A robot's stop switch needs a holder at the front of its top plate. Just one will be made.

Take the plate's front edge, at its underside, as datum. The plate is 4 mm thick and has two 2.4 mm holes, 4 and 12 mm behind the edge, on the switch's centre line. The switch points forward. Its mounting face is 14 mm in front of the edge and its axis 8 mm above the datum. The body behind that face is 13 mm wide, 8 mm high and 10 mm deep, with 4 mm pins at the back. It has an M6 bush 8 mm long and a nut 8 mm across flats and 1.6 mm thick.

A finger throws the lever sideways, with up to 10 N at 17.5 mm in front of the mounting face. The holder sits indoors. The space below the plate is free but for a leg servo: its nearest corner stands right under the plate, 6.3 mm to one side of the switch's centre line and 2 mm in front of the edge. On that side the plate runs on over the servo: from 1 mm beside the centre line, its edge slants forward at 45 degrees.

The switch's body sits level with the plate's top, so the wires from its pins need the space above the plate. The holder therefore reaches forward from underneath: an L of 1.5 mm aluminium 5052, laser-cut and bent once.

The upright has a 6.2 mm hole for the bush. Sheet and nut use 3.1 mm of the bush's 8 mm. The strip is 11 mm wide, so the nut, 9.2 mm over its corners, bears fully on it. It passes the servo's corner with 0.8 mm to spare, so it must not be made wider.

The foot is 29.5 mm long and takes two M2 screws through the plate. They also stop it from turning: 10 N at 35.5 mm from the front screw is 0.36 N m, and over their 8 mm spacing that puts 44 N on the rear one. The front one takes the push as well, 54 N in all, which an M2 screw bears easily. The free corners are rounded to 2 mm, as fingers come near them.

The model, in CadQuery:

```python
"""Switch angle. Its foot lies under the upper plate, and the switch's nut clamps its upright. Z = 0 and Y = 0 are its inner faces. Y points to the rear, and the plate's front edge is at Y = 14."""

import cadquery as cq

SERVO_TOP = 16.5
M2_CLEAR = 2.4
CLIP_T = 1.5
PLATE_T = 4
DECK = SERVO_TOP + PLATE_T
SWITCH_BODY = (13, 8, 10)
SWITCH_AT = (24, -109, DECK + SWITCH_BODY[1] / 2)
ANGLE_W, ANGLE_HOLE, ANGLE_FOOT, ANGLE_CORNER = 11, 6.2, 29.5, 2
ANGLE_RISE, ANGLE_SCREWS = SWITCH_AT[2] - SERVO_TOP, [(0, 18), (0, 26)]

t, top = CLIP_T, ANGLE_RISE + ANGLE_W / 2
angle = (
    cq.Workplane("YZ")
    .moveTo(ANGLE_FOOT, -t)
    .lineTo(ANGLE_FOOT, 0)
    .lineTo(t, 0)
    .tangentArcPoint((0, t), relative=False)
    .lineTo(0, top)
    .lineTo(-t, top)
    .lineTo(-t, t)
    .tangentArcPoint((t, -t), relative=False)
    .close()
    .extrude(ANGLE_W / 2, both=True)
    .edges("(|Y and >Z) or (|Z and >Y)")
    .fillet(ANGLE_CORNER)
)
angle = (
    angle.copyWorkplane(cq.Workplane("XZ"))
    .moveTo(0, ANGLE_RISE)
    .circle(ANGLE_HOLE / 2)
    .cutBlind(t)
)
angle = (
    angle.copyWorkplane(cq.Workplane("XY"))
    .pushPoints(ANGLE_SCREWS)
    .circle(M2_CLEAR / 2)
    .cutBlind(-t)
)

result = angle
```
